In a low-voltage installation, flat bars 80 mm wide and 10 mm thick are joined by overlapping their ends. Behind each joint lies a part that receives the bolts and spreads their force.

- Joint: two bars, 20 mm together, overlapping on 80 × 80 mm.
- Bolts: four M12 on a 40 mm square, centred on the joint. They reach 32 mm from under their conical washers.
- A spanner reaches the joint from the bolts' side only. The part behind is held by hand until the first bolt bites.
- It must not stand out beyond the bars' edges, as other live bars run beside them.
- The joint carries 1,391 A, and warms and cools with the load.
- Some joints lie in a room ventilated with outside air, −25 to +50 °C.
- 2,160 a year.

Four loose nuts would each need holding where no spanner reaches. A single tapped plate replaces them and can't turn, since four bolts hold it.

It is 10 mm S355, laser cut, tapped M12 in a jig, tumbled and zinc plated. The thread is 10 long, nearly that of an M12 nut with its 10.8. The bolts have 32 − 20 = 12 left behind the bars, so they fill the thread and stand out by 2.

The thickness also makes the plate stiff between the bolts, so that it presses on the bar there and not only round the holes.

It is 70 square with corners of R 8. On a joint of 80 it stays 5 inside every edge and takes nothing from the air gap to the bar beside it. Behind some joints another live bar lies 60 away. Plate and bolt ends take 10 + 2 = 12 of that, and a bolt head on the other bar takes 6.4, so over 40 is left, which is ample at 415 V. Each thread still has 15 from its centre to the plate's edge.

CAD program (CadQuery, mm):

```python
"""Pressure plate. Tapped; it spreads the four bolts' force over a bar joint."""

import cadquery as cq

LAP = 40

result = (
    cq.Workplane("XY")
    .rect(70, 70)
    .extrude(10)
    .edges("|Z")
    .fillet(8)
    .pushPoints([(u * LAP / 2, v * LAP / 2) for u in (-1, 1) for v in (-1, 1)])
    .circle(12 / 2)
    .cutThruAll()
)
```
